Pushing down this sliding sleeve works a reagent dispenser, and a stop set along it fixes the dose. Distances are down from its top face.

- Fixed inner sleeve: a 38.4 mm shaft with a 43.3 mm guide ring on top, 0.5 to 14.4 mm down when the pump is pressed. The stroke is 52.6 mm.
- A grip ring below limits the length to 81.7 mm.
- PC lid: 59 mm across, with a spigot 54.6 mm across and 3 mm deep; joined for good.
- Dose stop: 13 mm wide, 6 mm high, sliding on a 43.6 mm bore. Inside the bore, a keel reaches 2 mm lower. Its 5.1 mm key passes through the wall, centred 17.4 mm down at 0 ml and 70 mm at 25 ml.
- Outside pointer: locks each 0.5 ml (1.052 mm) against 30 N. It is clamped with 150 N and backs off 0.625 mm. Seen from outside, its tip lies 10.8 mm left of the key's centre.
- Readable scale from 2.5 ml; liquid visible inside.
- 15,000 a year.

The sleeve must slide freely, show the liquid and hold a dose setting, so it is moulded in clear, stiff PC.

A slot 5.4 mm wide and 58.6 mm long lets the 6 mm stop travel from 0 to 25 ml, and its ends limit the setting. Teeth beside the slot repeat every 1.052 mm. They are 0.35 mm high, so the pointer clears them when it backs off 0.625 mm. Their flanks turn 30 N into 30 x 0.526 / 0.35 = 45 N outward, well under the 150 N clamp.

A bore with 0.55° of draft would open by about 1.25 mm along the guide, against 0.3 mm of play. So three straight lands guide it; the widest, 15 mm, carries the stop. A 38.7 mm rim at the bottom guides on the shaft.

The length of 79 mm stays 2.7 mm clear of the grip ring. The top flange has a 0.4 mm ridge for welding on the lid.

With marks alone, a dose can be misread by a whole 5 ml. So the figures 5, 10, 15, 20 and 25 stand at the ends of the long marks, 3 mm high and 0.2 mm deep like the marks. They are sunk straight back from the slot's side, so they read squarely from there and a mould half drawn off that way comes free of them.

CAD program (FreeCAD, mm):

```python
"""Outer sleeve. z runs up from its lower end, so the top face is at z = 79; the slot faces +x."""

from math import pi, radians, sin, tan
import FreeCAD as App
import Part
from FreeCAD import Vector

PLAY = 0.3
FIT = 0.1
DECK = 47.4
BORE = 24.6
MM_PER_ML = 1000 / (pi * BORE**2 / 4)
LEAST_ML, SET_ML, FULL_ML, STEP_ML = 2.5, 15, 25, 0.5
STROKE, FULL_STROKE, TOOTH = SET_ML * MM_PER_ML, FULL_ML * MM_PER_ML, STEP_ML * MM_PER_ML
INNER_D = 38.4
INNER_H = 89.5
GUIDE_H = 13.9
OUTER_D, OUTER_H, OUTER_BORE, FLANGE_D, FLANGE_H, RIM_H, STEP_H = 48, 79, 43.6, 58, 5, 3.8, 2.5
BORE_LEAN = tan(radians(0.55))  # the bore's draft
LAND_W, LAND_TURN, LAND_TOP = 3, 135, 69  # three lands without draft guide the sleeve; the wide one carries the stop
SKIRT_D, SKIRT_H, DIRECTOR_H = 54.6, 3, 0.4  # the lid's spigot and the ridge that starts its weld
OVERRUN = 0.5  # the piston lands on the floor this much before the lid would meet the inner sleeve
LID_Z = DECK + INNER_H + OVERRUN + STROKE
OUTER_Z = LID_Z - OUTER_H
STOP_H = 6
STOP_W = 13
STOP_Z = DECK + INNER_H - GUIDE_H - STOP_H / 2
ZERO_H = STOP_Z + STROKE - OUTER_Z
SLOT_W, TRACK_W, TRACK_X, TOOTH_H = 5.4, 9.8, 24.4, 0.35
TICK_END, TICK_SHORT, TICK_MID, TICK_LONG, TICK_ZERO = -26, 7, 10, 15, 31  # degrees
TICK_W, TICK_DEPTH = 0.35, 0.2
FIGURE_W, FIGURE_H, FIGURE_PITCH, FIGURE_GAP = 1.6, 3, 2.2, 0.6  # as seen from the slot's side
FIGURES = {  # each figure's line, as (steps to the right, steps up) points
    "0": [(0, 0), (1, 0), (1, 2), (0, 2), (0, 0)],
    "1": [(1, 0), (1, 2)],
    "2": [(1, 0), (0, 0), (0, 1), (1, 1), (1, 2), (0, 2)],
    "5": [(0, 0), (1, 0), (1, 1), (0, 1), (0, 2), (1, 2)],
}
ORIGIN, AXIS = Vector(0, 0, 0), Vector(0, 0, 1)


def section(profile):
    """A face in the XZ plane through (radius, height) points; a third number rounds that corner (not the first)."""
    points = [Vector(point[0], 0, point[1]) for point in profile]
    edges, last = [], points[0]
    for i in range(1, len(points)):
        corner = points[i]
        if len(profile[i]) == 3:
            radius = profile[i][2]
            back = (points[i - 1] - corner).normalize()
            ahead = (points[(i + 1) % len(points)] - corner).normalize()
            inward = (back + ahead).normalize()
            half = back.getAngle(ahead) / 2
            start = corner + back * (radius / tan(half))
            middle = corner + inward * (radius / sin(half) - radius)
            end = corner + ahead * (radius / tan(half))
            edges.append(Part.LineSegment(last, start).toShape())
            edges.append(Part.Arc(start, middle, end).toShape())
            last = end
        else:
            edges.append(Part.LineSegment(last, corner).toShape())
            last = corner
    edges.append(Part.LineSegment(last, points[0]).toShape())
    return Part.Face(Part.Wire(edges))


def turn(profile, arc=360):
    """Revolves (radius, height) points about the z axis; a third number rounds that corner."""
    return section(profile).revolve(ORIGIN, AXIS, arc)


def teeth(below, above):
    """The zigzag of the volume track, as (distance from the axis, height from the stop) points."""
    return [(TRACK_X - TOOTH_H * (k % 2), k * TOOTH / 2) for k in range(-2 * below, 2 * above + 1)]


def director(z):
    """The ridge on the sleeve's flange that melts into the lid, from outside in."""
    r = (FLANGE_D + SKIRT_D) / 4
    return [(r + DIRECTOR_H, z), (r, z + DIRECTOR_H), (r - DIRECTOR_H, z)]


r, bore, flange, rim = OUTER_D / 2, OUTER_BORE / 2, OUTER_H - FLANGE_H, INNER_D / 2 + 0.15
floor, low, high = OUTER_H - SKIRT_H - PLAY, ZERO_H - FULL_STROKE - STOP_H / 2, ZERO_H + STOP_H / 2
sleeve = turn([(rim, 0), (r - 2.2, 0, 0.6), (r - 2.1, STEP_H), (r, STEP_H + 0.3, 1), (r, flange - 5, 12), (r + 2.6, flange), (FLANGE_D / 2, flange, 0.6), (FLANGE_D / 2, OUTER_H),
               *director(OUTER_H), (SKIRT_D / 2 + FIT, OUTER_H), (SKIRT_D / 2 + FIT / 2, floor), (r + 1.1, floor),
               (bore + FIT + (flange - 4 - RIM_H) * BORE_LEAN, flange - 4, 12), (bore + FIT, RIM_H), (rim + 0.07, RIM_H)])

# lands
land_h = LAND_TOP - RIM_H
ring = Part.makeCylinder(r - 0.5, land_h, Vector(0, 0, RIM_H)).cut(Part.makeCylinder(bore, land_h, Vector(0, 0, RIM_H)))
lands = []
for width, angle in ((STOP_W + 2, 0), (LAND_W, -LAND_TURN), (LAND_W, LAND_TURN)):
    foot, top = width / 2, width / 2 - land_h * BORE_LEAN
    outline = Part.makePolygon([Vector(0, -foot, RIM_H), Vector(0, foot, RIM_H), Vector(0, top, LAND_TOP),
                                Vector(0, -top, LAND_TOP), Vector(0, -foot, RIM_H)])
    land = Part.Face(outline).extrude(Vector(r, 0, 0)).rotated(ORIGIN, AXIS, angle)
    lands.append(land.common(ring))
sleeve = sleeve.multiFuse(lands).removeSplitter()

track = teeth(24, 34)
rack = section([*track, (r - 1.2, track[-1][1] + 0.5), (r - 1.2, track[0][1] - 0.5)])
rack = rack.translated(Vector(0, -TRACK_W / 2, STOP_Z - OUTER_Z)).extrude(Vector(0, TRACK_W, 0))
sleeve = sleeve.fuse(rack).removeSplitter()
sleeve = sleeve.cut(Part.makeBox(8, SLOT_W, high - low, Vector(r - 4, -SLOT_W / 2, low)))

steps = [0, *range(round(LEAST_ML / STEP_ML), round(FULL_ML / STEP_ML) + 1)]
ticks = []
for arc, marks in ((TICK_ZERO, steps[:1]), (TICK_LONG, steps[6::10]), (TICK_MID, steps[1::10]), (TICK_SHORT, [k for k in steps if k % 5])):
    for k in marks:
        z = ZERO_H - k * TOOTH
        tick = turn([(r - TICK_DEPTH, z - TICK_W / 2), (r + TICK_DEPTH, z - TICK_W / 2),
                     (r + TICK_DEPTH, z + TICK_W / 2), (r - TICK_DEPTH, z + TICK_W / 2)], arc)
        ticks.append(tick.rotated(ORIGIN, AXIS, TICK_END - arc))

# figures at the long marks, sunk straight back from the slot's side so that the mould can draw
across, up = FIGURE_W - TICK_W, (FIGURE_H - TICK_W) / 2
strokes = []
for k in steps[6::10]:
    for place, figure in enumerate(reversed(str(round(k * STEP_ML)))):
        left = r * sin(radians(TICK_END - TICK_LONG)) - FIGURE_GAP - FIGURE_W - place * FIGURE_PITCH
        foot = ZERO_H - k * TOOTH - FIGURE_H / 2
        path = [(left + y * across, foot + z * up) for y, z in FIGURES[figure]]
        for (y0, z0), (y1, z1) in zip(path, path[1:]):
            strokes.append(Part.makeBox(r, abs(y1 - y0) + TICK_W, abs(z1 - z0) + TICK_W, Vector(0, min(y0, y1), min(z0, z1))))
figures = strokes[0].multiFuse(strokes[1:]).removeSplitter().cut(Part.makeCylinder(r - TICK_DEPTH, OUTER_H))

result = sleeve.cut([*ticks, *figures.Solids]).removeSplitter()
Part.show(result)
```
